- Lower cross member of an upright equipment panel at the rear of an outdoor vehicle.
- Two upright legs stand 534 mm apart between their inner faces. They are 60 mm deep from front to back, and their corners are rounded to 8 mm.
- A front sheet is welded across the legs' front faces; its lower edge is level with the underside of this member and is welded to it.
- A removable back plate lies on the legs' rear faces.
- Datum: underside of the member. A radio fills the space from 43 mm upward.
- Load: the panel's 7 kg or so, shaken at 5 g, about 350 N.
- Rain from all sides.
- 50 a year.

Front sheet and back plate both lie flat on 60 mm deep legs, so this member must be 60 mm deep too. It then backs up both sheets and, with the four gaps at the legs' rounded corners filled with weld, closes the panel's underside against spray.

Upward there is little to do. A height of 20 mm leaves 23 mm below the radio. With a 2 mm wall, the 60 × 20 mm tube has a section modulus of about 2 cm³ in its weak direction. A load of 350 N in the middle of 534 mm makes 47 N m, or some 23 MPa. S235 is plenty.

A folded strip could do the same, but it would need cutting and bending, and its open side would collect water. The tube is sawn square to 534 mm, fits between the legs and sets their distance while the frame is welded. The legs close its ends only over their flat 44 mm: at the rounded corners the tube's front and rear walls stand 2.7 to 8 mm off the legs, and left open, these four gaps would let water into the tube and the panel. So I have each end welded to its leg all round, and the four gaps filled with weld and ground flush at front and rear before the front sheet goes on. Both sheets then lie flat over them. The program draws the tube as it is sawn; the weld is laid once the legs stand against it.

The part in FreeCAD (millimetres):

```python
"""Panel rail. It runs along z from its left end; x points to the rear and y up. The origin is on the tube's axis, so the underside lies on y = -10."""

import FreeCAD as App
import Part
from FreeCAD import Vector

BAR_WALL = 2
BAR_R = 4
PANEL_W = 654
LEG = 60
PANEL_RAIL = 20
width = LEG
height = PANEL_RAIL
wall = BAR_WALL
radius = BAR_R
length = PANEL_W - 2 * LEG  # sawn square; welded to the legs all round, with the gaps at their rounded corners filled and ground flush


def rounded_bar(w, h, r):
    bar = Part.makeBox(w, h, length, Vector(-w / 2, -h / 2, 0))
    return bar.makeFillet(r, [e for e in bar.Edges if e.BoundBox.ZLength > length / 2])


tube = rounded_bar(width, height, radius).cut(
    rounded_bar(width - 2 * wall, height - 2 * wall, radius - wall)
)

result = tube
Part.show(result)
```
